- Carries a hand frame on two rollers that run on the front edge of a ring round the wrist. 12 a year.
- Datum: the ring's axis (across, up; the little-finger side is negative) and the theoretical tip of the vee on the ring's front edge.
- Rollers: axles radial, M4, at 160° and 212° round the axis, 4.77 mm ahead of that tip. Their spacers, 9 mm across, seat at 57.5 mm radius.
- Two pillars from the rear rollers' block end, with their shims, 1.5 mm ahead of the tip, at (-51.1, ±11.3), M3 threads.
- Frame link: 5 mm plate, its outer face at -48.5 across. M3 threads at heights 4 and -17.5, and a 4 mm dowel hole at -5, all 7.5 mm ahead.
- The hand fills the space inside the link.
- Load: 3 N m nodding from the frame; about 60 N on a roller.

All of the hand's load passes through this block, by a dowel and two small screws, so it is aluminium: 6061 milled from plate, 12 mm thick.

Its inside is flat at 48.5 mm for the link's foot, and the outside lies at 57.5 mm, which leaves 9 mm between. The ends turn into lobes with flats square to the two roller axles. Each spacer's 9 mm foot overhangs the rear face by 4.5 - 3.27 = 1.2 mm. The ring pushes these rollers ahead, onto the side of the foot that bears in full, so the seat still holds.

The screws are 21.5 mm apart: 3 N m / 0.0215 m = 140 N each, across their length. Their holes leave room and one dowel can't stop the foot from turning, so friction must hold it: 140 N / 0.15 = 930 N of clamping at each screw. An M3 tightened to 1 N m gives 1 N m / (0.2 x 0.003 m) = 1.7 kN, which is enough. The pressed 4 mm dowel fixes the link's position. Screws pass from outside through 3.2 mm holes into the link.

The pillar holes cross the foot's holes at other heights, with at least 2.7 mm of metal between. The rear face stands 1.5 mm ahead of the vee's tip, which still leaves 1.3 mm behind the axle threads. Cross holes are drilled in a jig after milling.

CAD program (CadQuery, mm):

```python
"""Front block.

X is across and Y is up, from the ring's axis. Z points ahead, and Z = 0 is the rear face, 1.5 mm ahead of the vee's tip.
RING_REAR, RING_FRONT, ROLLER_X and FRONT_BLOCK count from a point 12 mm behind that tip.
"""

import math
import cadquery as cq

HAND_AT = (4.5, -4)  # the hand frame's origin from the twist axis, across and up: the hand lies in the middle of the ring's opening
CLOSE = {3: 3.2, 4: 4.3}
BIG_PIN_D = 4


def polar(r, angle, about=(0, 0)):
    return (about[0] + r * math.cos(math.radians(angle)), about[1] + r * math.sin(math.radians(angle)))


def turned(point, angle, about=(0, 0)):
    return polar(point[1], angle + 90, polar(point[0], angle, about))


RING_OUT = 64.5
RING_IN = 59
RING_REAR = -6
RING_FRONT = 12
TRACK_R = (RING_OUT + RING_IN) / 2
ROLLER_WIDTH = 6
ROLLER_GROOVE_R = 4.75
STATIONS = (160, 212)  # of the rollers on each edge, in degrees round the ring; the pillars' middle is at 180
ROLLER_X = (RING_REAR - ROLLER_GROOVE_R - 0.02, RING_FRONT + ROLLER_GROOVE_R + 0.02)
SPACER = 1.25
BLOCK_IN = 46.5
BLOCK_END = 6
LOBE_IN = 49
BLOCK_CORNER_R = 2.8
FRONT_BLOCK = (13.5, 25.5)
BLOCK_SHOULDER = -23
PILLAR_R = 52.3
PILLAR_ANGLE = 12.5
PILLARS = [polar(PILLAR_R, 180 + side * PILLAR_ANGLE) for side in (-1, 1)]
HAND_Y = 48
WRIST_LINK = 5  # thick
WRIST_LINK_Y = HAND_Y + WRIST_LINK
FOOT_SCREWS = (4, -17.5)
FOOT_PIN = -5


def rounded(corners, thickness):
    """A plate with a polygon of corners (x, y, radius)."""
    plate = cq.Workplane("XY").polyline([c[:2] for c in corners]).close().extrude(thickness)
    for x, y, r in corners:
        if r:
            plate = plate.edges("|Z").edges(cq.selectors.NearestToPointSelector((x, y, thickness / 2))).fillet(r)
    return plate


def span_of(limits):
    return limits[1] - limits[0]


def radial(radius, angle, z=0):
    """A plane on a cylinder about Z that faces outward."""
    return cq.Plane(origin=(*polar(radius, angle), z), xDir=(0, 0, 1), normal=(*polar(1, angle), 0))


ROLLER_SEAT_R = TRACK_R - ROLLER_WIDTH / 2
BLOCK_OUT = ROLLER_SEAT_R - SPACER


def on_flat(station, along, r=BLOCK_OUT):
    """A point on the flat under a roller, seen along the arm."""
    return turned((r, along), STATIONS[station])


def lower_lobe():
    """Corners of a block's lower end, from the outside round to the inside."""
    return [(*on_flat(1, -BLOCK_END - 2), BLOCK_CORNER_R), (*on_flat(1, BLOCK_END), 1), (*on_flat(1, BLOCK_END, LOBE_IN), 2)]


def upper_lobe():
    return [(*on_flat(0, -BLOCK_END, LOBE_IN), 2), (*on_flat(0, -BLOCK_END), 1)]


FOOT_SEAT = WRIST_LINK_Y - HAND_AT[0]


def front_block_corners():
    """The wrist link's foot lies on the flat inside."""
    knee, lobe = lower_lobe()[0], (-FOOT_SEAT, (FOOT_SEAT * math.cos(math.radians(STATIONS[0])) + LOBE_IN) / math.sin(math.radians(STATIONS[0])))
    return [*upper_lobe(), (-BLOCK_OUT, BLOCK_OUT * math.tan(math.radians(180 - STATIONS[0]) / 2), 0), (-BLOCK_OUT, knee[1], 1),
            *lower_lobe(), (*on_flat(1, -3.5, LOBE_IN), 1), (-FOOT_SEAT, BLOCK_SHOULDER, 2), (*lobe, 2)]


def axle_seats(row, block):
    return [radial(BLOCK_OUT, angle, ROLLER_X[row] - block[0]) for angle in STATIONS]


FOOT_FACE = radial(BLOCK_OUT, 180, span_of(FRONT_BLOCK) / 2)


def bores(plane, diameter, points=((0, 0),)):
    """Cutters that go inward from a plane on the block's outside."""
    return cq.Workplane(plane).pushPoints(list(points)).circle(diameter / 2).extrude(-(BLOCK_OUT - BLOCK_IN))


block = rounded(front_block_corners(), span_of(FRONT_BLOCK))
block = block.faces(">Z").workplane(origin=(0, 0, 0)).pushPoints(PILLARS).hole(CLOSE[3])
for seat in axle_seats(1, FRONT_BLOCK):
    block = block.cut(bores(seat, 4))
block = block.cut(bores(FOOT_FACE, CLOSE[3], [(0, z) for z in FOOT_SCREWS]))
block = block.cut(bores(FOOT_FACE, BIG_PIN_D, [(0, FOOT_PIN)]))

result = block
```
